This housing carries a sensor glove's electronics on the forearm, indoors; 25 a year. Datum: level with the underside, below the middle of the rim's wrist end; x to elbow, y to little finger, z up, mm.

- Lid 154 × 94 × 3, top z 60; M3 screws x 7.5/152.5, y ±42.5; 50 N lean.
- Main board, underside z 12; screws (18, −19.5), (18, 32.5), (129, −13), (129, 32.5).
- Radio board, underside z 45.4; screws (139.5, −12), (139.5, −2).
- Battery drawer 61.9 long, 30.5 high, middle x 49.35, underside z 2.8, back y −23.95; flush in the −y wall, pulled from below; 1.1 mm sprung barbs at its ends, y −45.3 to −41.8; 3 mm toe behind.
- Two 16 mm straps across the underside; M3 screws x 50/92, y ±15.
- Switch 12.7 × 6.9, x 129, from z 48, +y wall.
- Ribbon bar 33 × 10 at (8, −2), underside z 51.8, screws 25 apart; it presses the 0.9 mm thick ribbon 0.6 mm into a rubber strip 18 × 4 × 3, glued to the shelf below; 30 N pull.

At 25 a year a mould cannot pay, so the box is printed in ABS, floor on the bed, with 2.5 mm walls.

Most of the shape avoids supports. The lid's ledge, the switch pocket and the ribbon bar's shelf all grow from the walls at 45°. Only the lintel of the drawer's window and two lugs over the battery need supports. Their undersides come out rough, so they clear drawer and battery by 0.9 mm.

Corner posts grown into both walls take heat-set inserts, since the lid is opened often. The strap screws get inserts too, from below, in blind bosses that end 8 mm above the underside, so straps come off without opening the box. The boards' screws cut their own threads in bosses and a pillar.

The drawer slides between two cheeks with notches for its barbs and shuts against two stops. A 24 mm wide opening in the floor's edge lets a fingertip reach it.

The part in CadQuery (millimetres):

```python
"""Box."""

import math
import cadquery as cq

STANDING = (True, True, False)
FRONT_FOOT = (True, False, False)
BOX_L, BOX_W, BOX_H = 160, 100, 60  # at the rim
BOX_WALL, BOX_DRAFT, BOX_CORNER = 2.5, 2, 4
LID_T = 3
LID_GAP = 0.5
LEDGE_W, LEDGE_T = 2, 1.2  # carries the lid all round, but for gaps at the ribbon bar and the switch
LID_Z = BOX_H - LID_T
POST_IN, POST_CORNER = 7.5, 2.4
POSTS = [(x, side * (BOX_W / 2 - POST_IN)) for x in (POST_IN, BOX_L - POST_IN) for side in (-1, 1)]
INSERT_D = 4
INSERT_HOLE = 6.4
LEAD_IN = 0.4  # at every hole for an insert or a screw
RIBBON_T = 0.9
CLAMP_AT = (8, -2)
CLAMP_T = 3
CLAMP_SQUEEZE = 0.6
BAR_L = 33
BAR_W = 10
BAR_UNDER_LID = 2.2
BAR_SCREW_PITCH = 25
BAR_POST_D = 6
BAR_PILOT_L = 8
BAR_Z = LID_Z - BAR_UNDER_LID - LID_T
BAR_SCREWS = [(CLAMP_AT[0], CLAMP_AT[1] + side * BAR_SCREW_PITCH / 2) for side in (-1, 1)]
CLAMP_Z = BAR_Z - RIBBON_T + CLAMP_SQUEEZE - CLAMP_T
NOTCH_Y, NOTCH_W, NOTCH_H = 1, 19, 6.6  # the ribbon's way under the lid
MAIN_AT = (73.5, 6.5, 12)
MAIN_SCREWS = [(18, -19.5), (18, 32.5), (129, -13), (129, 32.5)]
BOSS_D = 7
BOSS_PILOT = 2.5
PROP_AT, PROP_D = (76, 3.5), 5  # under the controller's socket
CARRIER_AT = (129.5, -7, 45.4)
CARRIER_SCREWS = [(10, -5), (10, 5)]
PILLAR_L, PILLAR_W, SMALL_PILOT, PILLAR_PILOT_L = 10, 17, 1.9, 9.4
BATTERY_AT, BATTERY_PLAY = (23.5, -34.3, 6.8), 0.3  # its foot, its middle across the box, and its lower side
DRAWER_WALL = 1.6
DRAWER_PLAY = 0.3
DRAWER_BED = 0.3
DRAWER_HEADROOM = 0.9  # under the window's lintel and the lugs, whose undersides are printed on supports
DRAWER_KERB_H = 14
DRAWER_LEAD_IN = 0.8
PULL_L = 24
PULL_W = 5
DETENT_GAP = 1.6
DETENT_END_GAP = 0.8
BARB_H = 1.1
BARB_IN = 25
BARB_OUT = 45
CHEEK_T = 3
STOP_PITCH, STOP_W, STOP_T, STOP_H, TOE = 34, 6, 6, 8.5, 3  # it shuts against two stops, which hold its toe down
LUG_PITCH, LUG_W, LUG_L, LUG_T = 30, 5, 9, 3  # two lugs on the wall keep the block down in it
CUSHION_T = 6
CUSHION_SQUEEZE = 2
CUSHION_SEAT = 1
CUSHION_Z = 19
SWITCH_X, SWITCH_SEAT, SWITCH_FOOT, SWITCH_PLAY = 129, 48, 44.8, 0.3  # its middle along the box, its lower side, and its foot across the box
COLLAR_T, COLLAR_WINDOW, COLLAR_GABLE = 1.8, 2.8, 2.2  # the pocket round its foot, a window for each pin, and the slopes of its roof
STRAP_SCREW_Y = 15
STRAP_BOSS_D = 8
STRAP_BOSS_H = 8
STRAPS = {"Wrist": 50, "Elbow": 92}
STRAP_SCREWS = [(x, side * STRAP_SCREW_Y) for x in STRAPS.values() for side in (-1, 1)]
BATTERY_W = 26.5
BATTERY_D = 17.5
BATTERY_CASE = 46.2
SNAP_TOP = 51.7
SWITCH_L = 12.7
SWITCH_W = 6.9
SWITCH_H = 8
SWITCH_PIN_PITCH = 4.7


def wall_in(z):
    """How far within the rim's outline the box's wall has its inner face at this height."""
    return BOX_WALL + (BOX_H - z) * math.tan(math.radians(BOX_DRAFT))


DRAWER_AT = (BATTERY_AT[0] + SNAP_TOP / 2, BATTERY_AT[1], BOX_WALL + DRAWER_BED)  # the drawer's origin: under the middle of the block with its snap
DRAWER_FLOOR, POCKET_L = BATTERY_AT[2] - DRAWER_AT[2], SNAP_TOP + 2 * BATTERY_PLAY
DRAWER_L, DRAWER_H = POCKET_L + 4 * DRAWER_WALL + 2 * DETENT_GAP, DRAWER_FLOOR + BATTERY_W
CUSHION_AT = ((BATTERY_CASE - SNAP_TOP) / 2, CUSHION_SQUEEZE - CUSHION_T - BATTERY_D / 2, CUSHION_Z)
POCKET_FRONT, POCKET_BACK = CUSHION_AT[1] + CUSHION_SEAT, BATTERY_D / 2
DRAWER_BACK, DETENT_END = POCKET_BACK + DRAWER_WALL, POCKET_FRONT + DETENT_END_GAP


def wall_face(z):
    """The y of the thumb-side wall's outer face at this height, both in the drawer's frame."""
    return wall_in(DRAWER_AT[2] + z) - BOX_WALL - BOX_W / 2 - DRAWER_AT[1]


def barbs(half):
    """The plan of the drawer's two barbs, on faces so far from its middle."""
    crest = DETENT_END + BARB_H / math.tan(math.radians(BARB_OUT))
    end = crest + BARB_H / math.tan(math.radians(BARB_IN))
    plan = cq.Sketch()
    for side in (-1, 1):
        foot = (side * half, DETENT_END)
        plan = plan.polygon([foot, (side * (half + BARB_H), crest), (side * half, end), foot])
    return plan


def drafted(length, width, corner, top, depth):
    """A rounded block along the middle of the box, which narrows from its top downwards."""
    outline = cq.Sketch().rect(length, width).vertices().fillet(corner)
    block = cq.Workplane().placeSketch(outline).extrude(depth, taper=BOX_DRAFT)
    return block.rotate((0, 0, 0), (1, 0, 0), 180).translate((BOX_L / 2, 0, top))


def level(z):
    """A level workplane at this height."""
    return cq.Workplane("XY", origin=(0, 0, z))


under_ledge = LID_Z - LEDGE_T
pillar = (CARRIER_AT[0] + CARRIER_SCREWS[0][0], CARRIER_AT[1])

box = drafted(BOX_L, BOX_W, BOX_CORNER, BOX_H, BOX_H).faces("<Z").edges().chamfer(0.5)
box = box.cut(
    level(LID_Z)
    .center(BOX_L / 2, 0)
    .box(BOX_L - 2 * BOX_WALL, BOX_W - 2 * BOX_WALL, LID_T, centered=STANDING)
    .edges("|Z")
    .fillet(BOX_WALL)
)
room = (
    drafted(BOX_L - 2 * wall_in(under_ledge), BOX_W - 2 * wall_in(under_ledge), BOX_WALL, under_ledge, under_ledge - BOX_WALL)
    .faces(">Z")
    .edges()
    .chamfer(LEDGE_W)
    .faces(">Z")
    .wires()
    .toPending()
    .extrude(LEDGE_T)
)
box = box.cut(room)

# corner posts, grown into both walls, to which the lid is screwed
box = box.union(
    level(BOX_WALL)
    .pushPoints(POSTS)
    .rect(2 * (POST_IN - BOX_WALL), 2 * (POST_IN - BOX_WALL))
    .extrude(LID_Z - BOX_WALL)
    .edges("|Z")
    .fillet(POST_CORNER)
)
box = box.copyWorkplane(level(LID_Z)).pushPoints(POSTS).cskHole(INSERT_D, INSERT_D + 2 * LEAD_IN, 90, INSERT_HOLE)

# bosses of the main board, and the pillar that holds the radio just under the lid
box = box.union(level(BOX_WALL).pushPoints(MAIN_SCREWS).circle(BOSS_D / 2).extrude(MAIN_AT[2] - BOX_WALL))
box = (
    box.copyWorkplane(level(MAIN_AT[2]))
    .pushPoints(MAIN_SCREWS)
    .cskHole(BOSS_PILOT, BOSS_PILOT + 2 * LEAD_IN, 90, MAIN_AT[2] - BOX_WALL)
)
box = box.union(level(BOX_WALL).center(*PROP_AT).circle(PROP_D / 2).extrude(MAIN_AT[2] - BOX_WALL))
box = box.union(
    level(BOX_WALL)
    .center(*pillar)
    .rect(PILLAR_L, PILLAR_W)
    .extrude(CARRIER_AT[2] - BOX_WALL)
    .edges("|Z")
    .fillet(2)
)
box = (
    box.copyWorkplane(cq.Workplane("XY", origin=CARRIER_AT))
    .pushPoints(CARRIER_SCREWS)
    .cskHole(SMALL_PILOT, SMALL_PILOT + 2 * LEAD_IN, 90, PILLAR_PILOT_L)
)

# the battery drawer's window, the bed that it slides on, its cheeks with their notches, its stops, and the lugs over the block
half, high = DRAWER_L / 2 + DRAWER_PLAY, DRAWER_H + DRAWER_HEADROOM
bay = cq.Workplane("XY", origin=DRAWER_AT)
floor = cq.Workplane("XY", origin=(DRAWER_AT[0], DRAWER_AT[1], DRAWER_AT[2] - DRAWER_BED))
box = (
    box.cut(floor.pushPoints([(0, POCKET_FRONT)]).box(2 * half, 4 * BOX_WALL, DRAWER_BED + high, centered=STANDING))
    .union(
        floor.pushPoints([(0, wall_face(-DRAWER_BED))])
        .box(POCKET_L, DRAWER_BACK + STOP_T - wall_face(-DRAWER_BED), DRAWER_BED, centered=FRONT_FOOT)
    )
    .union(
        floor.pushPoints([(side * (half + CHEEK_T / 2), CUSHION_AT[1]) for side in (-1, 1)])
        .box(CHEEK_T, DRAWER_BACK - CUSHION_AT[1], DRAWER_BED + DRAWER_KERB_H, centered=FRONT_FOOT)
    )
    .union(
        floor.pushPoints([(side * STOP_PITCH / 2, DRAWER_BACK) for side in (-1, 1)])
        .box(STOP_W, STOP_T, STOP_H, centered=FRONT_FOOT)
    )
    .cut(
        floor.pushPoints([(side * half, wall_face(0)) for side in (-1, 1)])
        .polygon(4, DRAWER_LEAD_IN * math.sqrt(2))
        .extrude(DRAWER_BED + DRAWER_KERB_H)
    )
    .union(
        bay.pushPoints([(side * LUG_PITCH / 2, wall_face(high) + BOX_WALL / 2, high) for side in (-1, 1)])
        .box(LUG_W, LUG_L + BOX_WALL / 2, LUG_T, centered=FRONT_FOOT)
    )
)
box = box.cut(
    bay.pushPoints([(0, POCKET_FRONT, -DRAWER_AT[2])]).box(PULL_L, 2 * PULL_W, DRAWER_AT[2], centered=STANDING)
)  # a fingertip reaches the drawer's groove from below
box = box.cut(floor.placeSketch(barbs(half)).extrude(DRAWER_BED + DRAWER_KERB_H))

# the 45 degree toe along the drawer's back
toe = TOE + DRAWER_PLAY
box = box.cut(
    cq.Workplane("YZ", origin=DRAWER_AT)
    .polyline([(DRAWER_BACK, 0), (DRAWER_BACK + toe, 0), (DRAWER_BACK, toe)])
    .close()
    .extrude(STOP_PITCH / 2 + STOP_W, both=True)
)

# blind bosses for the straps' inserts, which go in from below
box = box.union(level(0).pushPoints(STRAP_SCREWS).circle(STRAP_BOSS_D / 2).extrude(STRAP_BOSS_H))
below = cq.Workplane(cq.Plane(origin=(0, 0, 0), xDir=(1, 0, 0), normal=(0, 0, -1)))
box = (
    box.copyWorkplane(below)
    .pushPoints([(x, -y) for x, y in STRAP_SCREWS])
    .cskHole(INSERT_D, INSERT_D + 2 * LEAD_IN, 90, INSERT_HOLE)
)

# the switch stands in a pocket, on a 45 degree bracket; the pocket's back takes a knock on the lever
back, wall, low = SWITCH_FOOT - COLLAR_T, BOX_W / 2 - BOX_WALL, SWITCH_SEAT - COLLAR_T
box = box.union(
    cq.Workplane("YZ", origin=(SWITCH_X, 0, 0))
    .polyline([(back, low), (wall, low - (wall - back)), (wall, LID_Z), (back, LID_Z)])
    .close()
    .extrude(SWITCH_L / 2 + SWITCH_PLAY + COLLAR_T, both=True)
)
side, eaves = SWITCH_L / 2 + SWITCH_PLAY, SWITCH_W + SWITCH_PLAY
box = box.cut(
    cq.Workplane("XZ", origin=(SWITCH_X, SWITCH_FOOT, SWITCH_SEAT))
    .polyline(
        [
            (-side, 0),
            (side, 0),
            (side, eaves),
            (side - COLLAR_GABLE, eaves + COLLAR_GABLE),
            (COLLAR_GABLE - side, eaves + COLLAR_GABLE),
            (-side, eaves),
        ]
    )
    .close()
    .extrude(-SWITCH_H)
)
box = box.cut(
    cq.Workplane("XY", origin=(SWITCH_X, SWITCH_FOOT, SWITCH_SEAT + SWITCH_W / 2))
    .pushPoints([(k * SWITCH_PIN_PITCH, 0) for k in (-1, 0, 1)])
    .box(COLLAR_WINDOW, 4 * COLLAR_T, COLLAR_WINDOW)
)

# the ribbon clamp's shelf, on a 45 degree bracket, with the two posts that set the bar's height
front = CLAMP_AT[0] + BAR_W / 2
box = box.union(
    cq.Workplane("XZ", origin=(0, CLAMP_AT[1], 0))
    .polyline([(BOX_WALL, CLAMP_Z), (BOX_WALL, CLAMP_Z - front), (front, CLAMP_Z - BOX_WALL), (front, CLAMP_Z)])
    .close()
    .extrude(BAR_L / 2, both=True)
)
box = box.union(level(CLAMP_Z).pushPoints(BAR_SCREWS).circle(BAR_POST_D / 2).extrude(BAR_Z - CLAMP_Z))
box = (
    box.copyWorkplane(level(BAR_Z))
    .pushPoints(BAR_SCREWS)
    .cskHole(SMALL_PILOT, SMALL_PILOT + 2 * LEAD_IN, 90, BAR_PILOT_L)
)
box = box.cut(
    level(BAR_Z)
    .center(*CLAMP_AT)
    .box(BAR_W + 2 * LID_GAP, BAR_L + 2 * LID_GAP, LID_Z - BAR_Z, centered=STANDING)
)

# the ribbon's way
box = box.cut(level(LID_Z - NOTCH_H).center(0, NOTCH_Y).box(4 * BOX_WALL, NOTCH_W, BOX_H, centered=STANDING))

result = box
```
